Each end of an oven door's handle needs a support that carries the bar clear of the door. The bar is a 38 mm tube, parallel to the door, with its axis 58.5 mm from the door's face. Its last 38 mm belong to your part, and its cut end must be hidden.

Measure along the bar from where it enters your part. Two M5 screws come out of the door at 12 and 26 mm, square to its face and in line with the bar's axis. They pass through your part into a threaded plug in the bar and clamp everything together. The door's side edge is at 51.5 mm, and its top edge 33 mm above the bar's axis.

In the worst case one end takes the whole 220 N pull. It is touched daily and should look like polished metalwork. Left and right ends should share one part. 6,000 a year.

A blind socket, a hollow back and a finished surface in one piece, 6,000 times a year, suit zinc die casting with satin chrome.

The block is 44 mm wide and 50 mm high at the door. It narrows to 47 mm at the bar's axis and ends in a round nose of 23.5 mm radius, concentric with the bar. The socket is 38.5 mm deep, which hides the tube's end. A slide forms it, so it widens slightly toward its mouth.

The back is cored from the door's side, leaving walls of about 3 to 5 mm and a little under 3 mm behind the socket. A central boss remains, with one 7.8 mm wide slot that clears both screws, so their clamping force goes straight from door to bar. The ends have about 1 degree of draft. The shape is symmetrical above and below the bar, so turned over it fits the other end.

CAD program (CadQuery, mm):

```python
"""Standoff."""

import cadquery as cq

FRONT = -51
BAR_D = 38
BAR_Y = -109.5
STANDOFF_W = 44
STANDOFF_R = 23.5
STANDOFF_ROOT = 25
SOCKET = 38
BAR_SCREWS = (12, 26)


def standoff_socket(lead=1):
    """The drafted seat of the bar."""
    r = BAR_D / 2 + 0.05
    return (
        cq.Workplane("XZ", origin=(0, 0, FRONT - BAR_Y))
        .polyline([(-lead, 0), (-lead, r + (SOCKET + lead) / 100), (SOCKET + 0.5, r), (SOCKET + 0.5, 0)])
        .close()
        .revolve(360, (0, 0, 0), (1, 0, 0))
        .faces(">X")
        .edges()
        .fillet(0.5)
    )


reach, root = FRONT - BAR_Y, STANDOFF_ROOT

# cored from the door's side, round the seat and a boss that the screws pass through
core = (
    cq.Sketch()
    .push([(STANDOFF_W / 2 - 0.5, 0)])
    .rect(STANDOFF_W - 7, 2 * root - 7)
    .reset()
    .slot(2 * BAR_SCREWS[1], 12, mode="s")
    .reset()
    .vertices("<X or >Y or <Y")
    .fillet(3)
    .reset()
)
pocket = (
    cq.Workplane("XY")
    .placeSketch(core)
    .extrude(reach - 5, taper=2)
    .cut(cq.Workplane("YZ", origin=(0, 0, reach)).circle(BAR_D / 2 + 3).extrude(STANDOFF_W))
)

standoff = (
    cq.Workplane("YZ")
    .moveTo(-STANDOFF_R, reach)
    .lineTo(-root, 0)
    .lineTo(root, 0)
    .lineTo(STANDOFF_R, reach)
    .threePointArc((0, reach + STANDOFF_R), (-STANDOFF_R, reach))
    .close()
    .extrude(STANDOFF_W)
)
# draft on both ends
ends = (
    cq.Workplane("XZ")
    .polyline([(0, 0), (STANDOFF_W, 0), (STANDOFF_W - 1.5, 90), (1.5, 90)])
    .close()
    .extrude(root, both=True)
)
standoff = standoff.intersect(ends).faces(">X").edges("not <Z").fillet(9)

screw_slot = (
    cq.Workplane("XY")
    .center(BAR_SCREWS[1] - 9.5, 0)
    .slot2D(2 * 9.5 + 7.8, 7.8)
    .extrude(reach - 5, taper=1.5)
)

result = standoff.cut(pocket).cut(screw_slot).cut(standoff_socket())
```
